- Hand knob that clamps the tilt of a ball launcher's head.
- An M6 stud stands 10.7 mm out of a flat nylon cheek; it doesn't turn. The cheek's hole around it is open at the face, 10 mm across with two flats 7.1 mm apart. The knob works on it through a standard M6 nut, 10 mm across flats and 5.2 high, and presses on the cheek.
- Tightened by hand to 1.5 N m, which gives about 1,250 N of clamping force.
- A separate disc, 42 mm across and 1.5 mm thick, closes the outer face.
- Room: 35 mm around the stud.
- Used indoors, often, in plain view.
- One for each of 3,000 machines a year.

A rim of 49 mm lets the hand reach 1.5 N m with 1.5 / 0.0245 = 61 N. Twelve shallow flutes give it grip.

The thread is in a steel nut, since plastic threads would wear and creep when drawn up to 1,250 N again and again. The nut sits in a hexagonal pocket that turns it. Under it is a 3 mm floor, which bridges the cheek's hole and bears on the cheek around it, over a face 16 mm across. The nut's chamfered face may be only 8.9 mm across, which leaves 30 mm² around the 6.4 mm hole, so it presses on that floor with up to 1,250 / 30 = 42 MPa. That is about the yield stress of ABS: the nut would sink in, and the knob would want retightening again and again. So the knob is moulded in nylon with 30% glass, which bears about 100 MPa even when moist. It creeps far less, but may still want retightening now and then.

The inside is hollow, with walls near 2.5 mm behind the flutes, so that the moulding doesn't sink. Six ribs tie hub to rim and carry the disc in its recess. At 15.5 mm high, the knob hides the stud's end. It is painted silver, over a primer for nylon.

CAD program (CadQuery, mm):

```python
"""Tilt knob, in nylon with 30% glass: the nut's pressure would make ABS yield."""

import math
import cadquery as cq

DRAFT = 0.6
KNOB_D, KNOB_H, KNOB_FLUTES, KNOB_GRIP, KNOB_HUB_D, KNOB_CAP_D, KNOB_CAP_T = 49, 15.5, 12, 10, 16, 42, 1.5


def cos(angle):
    return math.cos(math.radians(angle))


def tan(angle):
    return math.tan(math.radians(angle))


KNOB_PARTING = KNOB_H - 2

rim, seat = KNOB_D / 2, KNOB_H - KNOB_CAP_T

knob = (
    cq.Workplane("XZ")
    .polyline([
        (3.2, 0), (KNOB_HUB_D / 2, 0), (KNOB_HUB_D / 2 + 0.5, 0.5), (rim - 2, 0.5), (rim - 0.3, 2),
        (rim, KNOB_PARTING), (rim - 0.6, KNOB_H - 0.5), (rim - 1.6, KNOB_H),
        (KNOB_CAP_D / 2 + 0.1, KNOB_H), (KNOB_CAP_D / 2 + 0.05, seat - 0.5), (KNOB_CAP_D / 2 - 0.1, 3),
        (15.5 / 2, 3), (15.5 / 2 - 8 * tan(1), 11), (3.2, 11),
    ])
    .close()
    .revolve(360, (0, 0, 0), (0, 1, 0))
)

flute_h = KNOB_GRIP + 1
flute = cq.Solid.makeCone(10, 10 + flute_h * tan(1.5), flute_h, cq.Vector(0, 0, KNOB_GRIP), cq.Vector(0, 0, -1))
flutes = cq.Workplane("XY").polarArray(rim + 9, 0, 360, KNOB_FLUTES).eachpoint(lambda loc: flute.moved(loc))
knob = knob.cut(flutes)

# carry the cap
rib_start, rib_end = 6.2, KNOB_CAP_D / 2 + 1
less = 2 * (seat - 3) * tan(DRAFT)
rib = (
    cq.Workplane("XY", origin=((rib_start + rib_end) / 2, 0, 3))
    .rect(rib_end - rib_start, 1.8)
    .workplane(offset=seat - 3)
    .rect(rib_end - rib_start - less, 1.8 - less)
    .loft(ruled=True)
    .val()
)
ribs = cq.Workplane("XY").polarArray(0, 0, 360, 6).eachpoint(lambda loc: rib.moved(loc))
knob = knob.union(ribs)

# takes an M6 nut
nut = (
    cq.Workplane("XY", origin=(0, 0, 12))
    .polygon(6, 2 * (5.85 + 9 * tan(DRAFT) / cos(30)))
    .extrude(-9, taper=DRAFT)
)
knob = knob.cut(nut)

result = knob
```
